The front door of a bench shaker incubator, 600 a year, holds a clear pane for watching the plates, opens with one hand at no more than 25 N, and swings 110° for loading and on to 220°. It turns on two upright 5 mm pins, in 7 mm bushes with 1 mm flanges, between hinge faces 218 mm apart; in mm from that axis (x) and the lower face (z), the cabinet's front is 15 behind the axis and its sides are at x -7 and 353, and the 4 mm pane, its front 2 behind the axis, covers x 9 to 350, z 5 to 213 and is held at x 25 and 321, z 109, and x 173, z 21 and 197. Magnets at x 343.5 hold the door shut with 28 N, and a gasket centred on x 173 pushes back with 13 N.

The door is a shallow pan of 1 mm DC01 steel, laser-cut, bent and powder-coated. Its rim stiffens the sheet and hides the pane's edges.

The rim is 19.5 mm deep. At the hinge its rear corner swings on a radius of √(7² + 12.5²) = 14.3 mm, just inside the 15 mm to the cabinet; a rim 1 mm deeper would strike. With the bush flanges, the 215.3 mm height leaves 0.7 mm of end play. The 6.9 mm pivot holes grip the bushes and are drilled in line after bending.

The 282 x 145 mm window leaves borders of 34 to 39 mm for the pane's fixings. The grip is a 78 mm tall tab of the window's own sheet, set 14 mm forward, with 22 mm behind it for fingers. With magnets of 28 N, opening takes (28 x 343.5 - 13 x 173) / 282 = 26 N there, just over the limit. Their designer is therefore asked for weaker ones of the same size, 26 N in all, which brings it to (26 x 343.5 - 13 x 173) / 282 = 24 N, still to be tested. The door's own shape suits both. The tab's root, 89 mm wide at the window's edge, sees 24 x 32 / 14.8 = 52 MPa, which DC01 stands easily.

The part in CadQuery (millimetres):

```python
"""Door, shut, in the cabinet's coordinates: the hinge axis is at x -173, y -35, the lower hinge face at z 110, and the front faces -y."""

import cadquery as cq

T = 1
HALF = 180
FRAME_LOW = 110
LEDGE = 328
DOOR_Y, DOOR_BACK, DOOR_LOW, DOOR_HIGH = -42, -22.5, FRAME_LOW + 1, LEDGE - 1.7  # on its bushes' flanges, with 0.7 of end play
WINDOW_X, WINDOW_LOW, WINDOW_HIGH = 141, 147, 292
PULL_Z, PULL_ROOT, PULL_KNEE, PULL_TIP, PULL_OUT = (178, 256), 135, 124, 101, 14
PIVOT = (-173, -35)
BUSH_HOLE = 6.9


def bent(along, points, t, start, end):
    """A folded strip from start to end along an axis. The points follow one face; the metal lies to their left."""
    section = cq.Workplane({"x": "YZ", "z": "XY"}[along]).workplane(offset=start)
    face = [cq.Vector(*p) for p in points]
    left = [cq.Vector(a.y - b.y, b.x - a.x).normalized() for a, b in zip(face, face[1:])]
    other = [p + (m + n) * (t / (1 + m.dot(n))) for p, m, n in zip(face, left[:1] + left, left + left[-1:])]
    outline = [(p.x, p.y) for p in face + other[::-1]]
    strip = section.polyline(outline).close().extrude(end - start)
    for p, q, m, n in zip(face[1:], other[1:], left, left[1:]):
        for corner, radius in zip((q, p) if m.cross(n).z > 0 else (p, q), (t, 2 * t)):
            middle = section.plane.toWorldCoords((corner.x, corner.y, (end - start) / 2))
            strip = strip.edges(cq.selectors.NearestToPointSelector(middle.toTuple())).fillet(radius)
    return strip


low, high, (z0, z1) = DOOR_LOW, DOOR_HIGH, PULL_Z

door = bent("x", [(DOOR_BACK, high), (DOOR_Y, high), (DOOR_Y, low), (DOOR_BACK, low)], T, 2 * T - HALF, HALF - 2 * T)
door = door.union(
    bent("z", [(-HALF, DOOR_BACK), (-HALF, DOOR_Y), (HALF, DOOR_Y), (HALF, DOOR_BACK)], T, low + 2 * T, high - 2 * T)
)

# top and bottom close the corners
for z in (low, high - T):
    door = door.union(
        cq.Workplane("XY", origin=(-HALF, DOOR_Y + 3, z)).box(2 * HALF, DOOR_BACK - DOOR_Y - 3, T, centered=False)
    )

window = (
    cq.Workplane("XZ", origin=(0, DOOR_Y, 0))
    .polyline([
        (-WINDOW_X, WINDOW_LOW),
        (WINDOW_X, WINDOW_LOW),
        (WINDOW_X, z0 - 4),
        (PULL_ROOT, z0),
        (PULL_ROOT, z1),
        (WINDOW_X, z1 + 7),
        (WINDOW_X, WINDOW_HIGH),
        (-WINDOW_X, WINDOW_HIGH),
    ])
    .close()
    .extrude(-T)
    .edges("|Y")
    .filter(lambda e: abs(e.Center().x) > PULL_ROOT + 1)
    .fillet(4)
)
door = door.cut(window)

pull = bent(
    "z",
    [(PULL_TIP, DOOR_Y - PULL_OUT), (PULL_KNEE, DOOR_Y - PULL_OUT), (PULL_ROOT - 2, DOOR_Y), (WINDOW_X, DOOR_Y)],
    T, z0, z1,
)
door = door.union(pull.edges("|Y").edges("<X").fillet(3))

bore = cq.Workplane("XY", origin=(*PIVOT, low - T)).circle(BUSH_HOLE / 2).extrude(high - low + 2 * T)
result = door.cut(bore)
```
